This part closes the back of a robot's electronics base, 680 mm wide and from 18 to 139 above the bench. Positions are (across, up) from the middle at bench level, right as seen from the front. It screws to M4 threads at (±329, 29 and 126) and (±150, 42). It carries a snap-in mains inlet for a 47 x 27.5 opening at (250, 84), whose barbs sit 1.5 behind its flange. It also holds two 16 mm sockets at (-100, 84) and (-65, 84), a 60 mm fan on a 50 mm square of M4 screws around (0, 84), an M4 press-in earth stud at (195, 62) and an M3 hose saddle at (-160, 118). Air must pass and fingers must not. Yearly need: 300.

Everything here is an opening in a flat wall, so one laser-cut blank of 1.5 mm DC01 steel does the job without a bend. The thickness is the one that the inlet's barbs close behind. Six M4 screws around and below the openings hold the sheet to the base.

The fan blows through seven upright slots 4 mm wide. They are 34 to 54 long, so together they follow the round fan, with about 1,250 mm² open. Nine more slots of 4 x 54 at the left add about 1,900 mm². At 4 mm no finger gets in.

The socket holes are 16.2 mm. The panel carries a mains inlet, so it must be earthed: a 4 mm hole takes the pressed stud, and the paint is masked there to leave bare metal for the earth lug. The upper corners are rounded by 6 mm and the lower ones by 2.

The part in FreeCAD (millimetres):

```python
"""Rear panel."""

import FreeCAD as App
import Part
from FreeCAD import Vector

CLEARANCE = {2: 2.4, 3: 3.4, 4: 4.5, 5: 5.5, 6: 6.6, 8: 9}  # ISO 273 medium
BASE_HALF = 340
FOOT_H = 18
DECK_TOP = 139
PANEL_T = 1.5
TRAY_Z = 28
INLET_X, FAN_X, LINK_X, REAR_Z, REAR_CLIP_XZ = 250, 0, (-100, -65), 84, (-160, 118)
PANEL_EARTH_XZ = (195, 62)
BACK = Vector(0, 1, 0)


def grid(us, vs):
    return [(u, v) for u in us for v in vs]


def both(u):
    return (-u, u)


def corners(shape):
    """The edges that run through the panel's thickness."""
    return [e for e in shape.Edges if e.BoundBox.YLength > PANEL_T / 2]


def holes(places, d):
    return [Part.makeCylinder(d / 2, PANEL_T, Vector(x, 0, z), BACK) for x, z in places]


def cleared(places, d):
    return holes(places, CLEARANCE[d])


def window(x, z, width, height, r):
    box = Part.makeBox(width, PANEL_T, height, Vector(x - width / 2, 0, z - height / 2))
    return box.makeFillet(r, corners(box))


def slot(x, z, width, length):
    """An upright slot with round ends."""
    r = width / 2
    h = length / 2 - r
    a, b = Vector(x - r, 0, z - h), Vector(x + r, 0, z - h)
    c, d = Vector(x + r, 0, z + h), Vector(x - r, 0, z + h)
    sides = [
        Part.Arc(a, Vector(x, 0, z - h - r), b),
        Part.LineSegment(b, c),
        Part.Arc(c, Vector(x, 0, z + h + r), d),
        Part.LineSegment(d, a),
    ]
    wire = Part.Wire([s.toShape() for s in sides])
    return Part.Face(wire).extrude(BACK * PANEL_T)


TRAY_XZ = grid(both(150), [TRAY_Z + 14])
REAR_XZ = grid(both(329), (29, 126))
FAN_XZ = [(FAN_X + a, REAR_Z + b) for a, b in grid(both(25), both(25))]


def make_rear_panel():
    panel = Part.makeBox(2 * BASE_HALF, PANEL_T, DECK_TOP - FOOT_H, Vector(-BASE_HALF, 0, FOOT_H))
    panel = panel.makeFillet(2, [e for e in corners(panel) if e.CenterOfMass.z < REAR_Z])
    panel = panel.makeFillet(6, [e for e in corners(panel) if e.CenterOfMass.z > REAR_Z])

    cuts = cleared(REAR_XZ + TRAY_XZ + FAN_XZ, 4)
    cuts.append(window(INLET_X, REAR_Z, 47, 27.5, 2))  # IEC 60320 C14 inlet with fuse
    cuts += holes(grid(LINK_X, [REAR_Z]), 16.2)
    cuts += holes([PANEL_EARTH_XZ], 4)
    cuts += cleared([REAR_CLIP_XZ], 3)
    for x, length in zip(range(-21, 22, 7), (34, 46, 52, 54, 52, 46, 34)):
        cuts.append(slot(FAN_X + x, REAR_Z, 4, length))
    for x in range(-280, -199, 10):
        cuts.append(slot(x, REAR_Z, 4, 54))
    return panel.cut(cuts)


result = make_rear_panel()
Part.show(result)
```
